This housing hangs a robot's shoulder drive under its base. Datum: shoulder axis, z = 0 on the front face, arm in front, y up, x outward.

- Base: seat at y = 99; M8 screws at x = ±48, z = −18 and −40; 6 mm dowels at (−30, −20) and (26, −40) in x, z; 32 mm cable hole at z = −30.
- Reducer, from behind: 64 mm pilot, 86 mm flange seated at z = −45, eight M4 on 79 mm. Its 40 mm output meets a 40 mm boss of the arm at z = −26.
- Motor adapter, 120 x 62 mm: gives off heat through pads at x = ±53, z = −108.6. Its collet key enters from below at x = 9.5, z = −108.
- Cover: rim at z = −123, M4 at (±70, ±24) and (0, ±90).
- Arm: 75 mm hub enters 2 mm; its padded stop dog, toward −x, 37 mm in radius and 107° wide at 29 mm, reaches z = −30 and turns with the arm from 35° up to 80° down. Stopped from full speed, with 10 J taken up in 7°, it can strike with 5.6 kN.
- Zero pin: 6 mm, at (52, 4).

Peak torque 111 N m; IP54; 180 a year.

The drive needs a closed barrel with a neck, ledges and a stop pocket inside. One sand casting in A356 round a single core gives all of that; at 180 a year a die would be hard to repay.

The barrel's section is a capsule, two 77 mm radii 40 mm apart, so the leads pass over the reducer. Walls are about 7 mm, the front wall 8 mm, with a thick boss round the reducer's seat.

The stop pocket is 31 mm deep and 40 mm in radius. It clears the dog's end by 1 mm, and its ends lie one degree beyond the arm's range, so they act only on an overrun.

The neck's flange is 17 mm thick and takes the M8 threads. Over the 96 mm between screw rows, the drive's 111 N m pulls with 1.2 kN, and a strike on the stop, 5.6 kN at 29 mm or 162 N m, with 1.7 kN. Two inner ledges are milled for the heat pads, and a threaded M8 hole below admits the collet key and must then be shut with a sealed M8 plug, since IP54 is lost while it is open. Pilot and gauge hole are machined to size.

The model, in build123d:

```python
"""Drive housing."""

from functools import cache
from math import cos, hypot, radians, sin, tan
from build123d import *

SHOULDER_Z = 840
ARM_UP, ARM_DOWN, OVERRUN = 35, 80, 1  # degrees from level, and on to the stop pads
PITCH = {3: 0.5, 4: 0.7, 5: 0.8, 6: 1, 8: 1.25, 12: 1.75}
TAP_DRILL = {3: 2.5, 4: 3.3, 5: 4.2, 6: 5, 8: 6.8, 12: 10.2}
DOWEL = 6
TIGHT = 0.02
SLIP = 0.03
LEAD_IN = 0.5
STOCK, DRAFT = 3, 2  # machining stock and draft of the castings
SEAM_Z = SHOULDER_Z + 178
SEAT_Z = -79
POD_R, POD_STRAIGHT, POD_L, POD_PARTING, POD_DRAFT, POD_ROUND = 77, 20, 123, 47, 1, 13
POD_WALL, END_WALL, BAND_W, BAND_L = 6.5, 8, 14, 15
NECK_L, NECK_LEAN, NECK_FLANGE = 57, 5, 17
NECK_BLEND, NECK_BLEND_W = 3.5, 127  # the neck's flat back flows into the barrel
NECK_TOP = SEAM_Z + SEAT_Z - SHOULDER_Z
NECK_SCREWS = [(x, z) for x in (-48, 48) for z in (-18, -40)]
NECK_DOWELS, CABLE_WAY, CABLE_WAY_Z = [(-30, -20), (26, -40)], 32, -30
RECESS_D = 80
RECESS_DEPTH, OPENING_D, PILOT_L = 3, 43, 14.5
BOSS_D, REDUCER_SEAT, REDUCER_SEAT_D, POD_THREAD_L = 100, 45, 88, 9.5
TOOLING_HOLE, TOOLING_HOLE_AT = 4, (-8, -70)
ZERO_HOLE_L, ZERO_BOSS_D = 8, 18  # a 6 mm gauge pin through the arm's first eye finds the shoulder's zero here
STOP_T = 12
STOP_SPREAD = 42
STOP_DEPTH = 31
STOP_CORNER = 5
LEDGE_X, LEDGE_L, LEDGE_T, LEDGE_CUT = 46, 54, 8, 19.05
HEAT_PAD_W = 14
HEAT_PAD_FITTED = 1.4
KEY_PLUG = 8
COVER_SCREW_R = 70
COVER_SCREW_Y = 24
COVER_SCREWS = [(i * COVER_SCREW_R, j * COVER_SCREW_Y) for i in (-1, 1) for j in (-1, 1)] + [(0, j * (COVER_SCREW_R + POD_STRAIGHT)) for j in (-1, 1)]
RED_PILOT = 64
RED_BOLTS = 79
RED_L = 49
ADAPTER_L = 28
WING_T = 12
KEY_HOLE_Z = 14
COLLET_SCREW_X = 9.5
MOTOR_Z = -REDUCER_SEAT - RED_L - ADAPTER_L  # from the housing's face
LEDGE_Z = MOTOR_Z + WING_T + HEAT_PAD_FITTED
ARM_EYES = [(52, 4, 7), (80, 6, 8), (208, 20, 12)]


def polar(r, angle):
    return r * cos(radians(angle)), r * sin(radians(angle))


def circle_of(d, count, start=0):
    return [polar(d / 2, start + k * 360 / count) for k in range(count)]


def slope(angle):
    return tan(radians(angle))


ZERO_AT = ARM_EYES[0][:2]
REDUCER_SCREWS = circle_of(RED_BOLTS, 8, 22.5)


def upward(face):
    return face if face.normal_at().Z > 0 else -face


def outline(corners, plane=Plane.XY):
    """A closed sketch through corners (u, v), or (u, v, radius) where the corner is rounded."""
    with BuildSketch() as sketch:
        with BuildLine():
            Polyline([c[:2] for c in corners], close=True)
        make_face()
        for c in corners:
            if len(c) > 2 and c[2]:
                fillet(sketch.vertices().sort_by_distance((*c[:2], 0))[0], c[2])
    return plane * upward(sketch.face())


def turned(corners):
    """The solid of revolution about z of a half section (r, z)."""
    with BuildPart() as body:
        revolve(outline(corners, Plane.XZ), Axis.Z)
    return body.part


def drilled(d, depth):
    """A blind hole along -z with its drill point."""
    return turned([(0, 0), (d / 2, 0), (d / 2, -depth), (0, -depth - d / 2 / slope(59))])


def tap_drill_depth(d, depth):
    return depth + 3 * PITCH[d]


def tapped(d, depth):
    """A blind thread along -z, with the tap drill three pitches deeper."""
    r, deep = TAP_DRILL[d] / 2, tap_drill_depth(d, depth)
    return turned([(0, 0), (d / 2, 0), (d / 2, -depth), (r, -depth), (r, -deep), (0, -deep - r / slope(59))])


def bored(d, depth, lead_in=LEAD_IN):
    """A flat-bottomed seat along -z with a lead-in."""
    mouth = [(d / 2 + lead_in, 0), (d / 2, -lead_in)] if lead_in else [(d / 2, 0)]
    return turned([(0, 0), *mouth, (d / 2, -depth), (0, -depth)])


def sink(cutter, places, plane=Plane.XY):
    """Subtracts a hole at each place on a plane."""
    add([plane * Pos(*p) * cutter for p in places], mode=Mode.SUBTRACT)


def level(z):
    return Plane.XY.offset(z)


def from_below(cutter):
    return cutter.solid().mirror(Plane.XY)


def wedge(start, end, inset):
    """What lies between two rays from the axis, its flanks set in by so much."""
    middle = (start + end) / 2
    x, y = polar(inset / sin(radians(middle - start)), middle)
    return outline([(x, y), *((x + u, y + v) for u, v in (polar(BOSS_D, a) for a in (start, middle, end)))])


def boss(d, height, root=3):
    """A drafted cast boss along z with a rounded root, sunk 1 into its wall."""
    r = d / 2 + height * slope(DRAFT)
    return turned([(0, -1), (r + root + 1, -1), (r + root + 1, 0), (r, 0, root), (d / 2, height), (0, height)])


def stadium(r, z):
    with BuildSketch(level(z)) as sketch:
        SlotCenterToCenter(2 * POD_STRAIGHT, 2 * r, rotation=90)
    return sketch.sketch


def neck_outline(r, top, z):
    """The housing's section with its neck, whose sides lean in from the round."""
    x, y = polar(r, NECK_LEAN)
    y += POD_STRAIGHT
    with BuildSketch(level(z)) as sketch:
        with BuildLine():
            Line((-r, POD_STRAIGHT), (-r, -POD_STRAIGHT))
            ThreePointArc((-r, -POD_STRAIGHT), (0, -POD_STRAIGHT - r), (r, -POD_STRAIGHT))
            Line((r, -POD_STRAIGHT), (r, POD_STRAIGHT))
            RadiusArc((r, POD_STRAIGHT), (x, y), -r)
            Polyline((x, y), (x - (top - y) * slope(NECK_LEAN), top), ((top - y) * slope(NECK_LEAN) - x, top), (-x, y))
            RadiusArc((-x, y), (-r, POD_STRAIGHT), -r)
        make_face()
    return sketch.sketch


def neck_blend():
    """The cove between neck and barrel, sunk 0.1 into both; it runs out toward the neck's rounded edges."""
    r, z, x = POD_R - (NECK_L - POD_PARTING) * slope(POD_DRAFT) - 0.1, 0.1 - NECK_L, NECK_BLEND_W / 2
    end = z - NECK_BLEND - 1
    cove = turned([(r - 1, z + 1), (r + NECK_BLEND + 1, z + 1), (r + NECK_BLEND + 1, z), (r, z, NECK_BLEND), (r, end), (r - 1, end)])
    run_out = outline([(-x, z), (x, z), (x - 3 * NECK_BLEND, end), (3 * NECK_BLEND - x, end)], Plane.XZ)
    with BuildPart() as blend:
        add(Pos(0, POD_STRAIGHT) * cove)
        extrude(run_out, NECK_TOP + STOCK, dir=(0, 1, 0), mode=Mode.INTERSECT)
    return blend.part


@cache
def housing_skin():
    widest, barrel, blend = neck_outline(POD_R, NECK_TOP + STOCK, -POD_PARTING), stadium(POD_R, -POD_PARTING), neck_blend()
    with BuildPart() as back:
        extrude(widest, POD_PARTING - NECK_L, taper=8)
        fillet(back.faces().sort_by(Axis.Z)[0].edges().sort_by(Axis.Y)[:-1], 9)
    with BuildPart() as skin:
        extrude(widest, POD_PARTING, taper=POD_DRAFT)
        fillet(skin.faces().sort_by(Axis.Z)[-1].edges().sort_by(Axis.Y)[:-1], POD_ROUND)
        extrude(barrel, POD_PARTING - POD_L - STOCK, taper=POD_DRAFT)
        add([back.part, blend])
    return skin.part


def stop_pocket(d, leave=0):
    """The room that the dog and its pads swing in."""
    solid = wedge(180 + STOP_SPREAD + ARM_UP + OVERRUN, 540 - STOP_SPREAD - ARM_DOWN - OVERRUN, STOP_T / 2 - leave)
    with BuildSketch() as pocket:
        Circle(d / 2 - leave)
        add(solid, mode=Mode.SUBTRACT)
        if leave < STOP_CORNER:
            fillet([v for v in pocket.vertices() if hypot(v.X, v.Y) > d / 4 and abs(v.Y) > 1], STOP_CORNER - leave / 2)
        Circle(OPENING_D / 2 - leave)
    return upward(pocket.face())


@cache
def housing_room():
    """The core: the room for the drive, the neck's hollow, the cored bore and the stop pocket."""
    r, neck_end, seat = POD_R - POD_WALL - 1, NECK_L - POD_WALL, REDUCER_SEAT + 2
    neck, barrel, mouth = neck_outline(r, NECK_TOP - NECK_FLANGE, -END_WALL), stadium(r, -neck_end), stadium(POD_R - BAND_W, -neck_end)
    ledge = [(LEDGE_X, LEDGE_Z - 2), (LEDGE_X, LEDGE_Z + LEDGE_T, 3), (POD_R, LEDGE_Z + 2 * LEDGE_T), (POD_R, LEDGE_Z - 2)]
    pocket, through = stop_pocket(RECESS_D, STOCK), stop_pocket(RED_PILOT, STOCK)
    with BuildPart() as room:
        extrude(barrel, neck_end + BAND_L - POD_L)
        chamfer(room.faces().sort_by(Axis.Z)[0].edges(), POD_WALL)
        extrude(mouth, neck_end - POD_L - STOCK)
        with BuildPart():
            front = extrude(neck, END_WALL - neck_end)
            fillet(front.faces().sort_by(Axis.Z)[-1].edges().sort_by(Axis.Y)[:-1], 5)
        add(Pos(0, 0, 0.5 - END_WALL) * from_below(boss(BOSS_D, seat - END_WALL + 0.5, 4)), mode=Mode.SUBTRACT)
        add(Pos(*ZERO_AT, 0.3 - END_WALL) * from_below(boss(ZERO_BOSS_D, ZERO_HOLE_L)), mode=Mode.SUBTRACT)
        for turn in (0, 180):
            extrude(outline(ledge, Plane.XZ.rotated((0, 0, turn))), LEDGE_L / 2, both=True, mode=Mode.SUBTRACT)
        step = PILOT_L - REDUCER_SEAT - 2
        extrude(pocket, 2 - STOP_DEPTH)
        extrude(through, step)
        add(turned([(0, 0), (OPENING_D / 2 - STOCK, 0), (OPENING_D / 2 - STOCK, step), (RED_PILOT / 2 - STOCK, step), (RED_PILOT / 2 - STOCK, -seat - 1), (0, -seat - 1)]))
    return room.part


NECK_FACE = Plane((0, NECK_TOP, 0), x_dir=(1, 0, 0), z_dir=(0, 1, 0))
KEY_FACE = Plane((COLLET_SCREW_X, -POD_R - POD_STRAIGHT, MOTOR_Z + KEY_HOLE_Z), z_dir=(0, -1, 0))
LEDGE_CUTS = [side * (LEDGE_X + HEAT_PAD_W + 1.5 - LEDGE_CUT / 2) for side in (-1, 1)]

skin, room, pocket = housing_skin(), housing_room(), stop_pocket(RECESS_D)
with BuildPart() as housing:
    add(skin)
    add(room, mode=Mode.SUBTRACT)
    split(bisect_by=NECK_FACE, keep=Keep.BOTTOM)
    split(bisect_by=level(-POD_L))
    sink(bored(RECESS_D, RECESS_DEPTH), [(0, 0)])
    extrude(pocket, -STOP_DEPTH, mode=Mode.SUBTRACT)
    sink(from_below(bored(RED_PILOT, PILOT_L)), [(0, 0)], level(-REDUCER_SEAT))  # size 64 reducer, H7
    sink(bored(REDUCER_SEAT_D, 3, 0), [(0, 0)], level(-REDUCER_SEAT))
    sink(from_below(tapped(4, POD_THREAD_L)), REDUCER_SCREWS, level(-REDUCER_SEAT))
    sink(from_below(tapped(4, POD_THREAD_L)), COVER_SCREWS, level(-POD_L))
    with BuildSketch(level(LEDGE_Z)):
        with Locations(*[(x, 0) for x in LEDGE_CUTS]):
            SlotCenterToCenter(LEDGE_L, LEDGE_CUT, rotation=90)
    extrude(amount=-STOCK, mode=Mode.SUBTRACT)
    sink(bored(KEY_PLUG, BAND_W + 6, 0), [(0, 0)], KEY_FACE)
    sink(drilled(TOOLING_HOLE, TOOLING_HOLE), [TOOLING_HOLE_AT])
    sink(drilled(DOWEL + SLIP, ZERO_HOLE_L), [ZERO_AT])
    sink(bored(8, NECK_FLANGE + 1, 0), [(x, -z) for x, z in NECK_SCREWS], NECK_FACE)
    sink(bored(DOWEL - TIGHT, NECK_FLANGE + 1, 0), [(x, -z) for x, z in NECK_DOWELS], NECK_FACE)
    sink(bored(CABLE_WAY, NECK_FLANGE + 1, 0), [(0, -CABLE_WAY_Z)], NECK_FACE)

result = housing.part
```
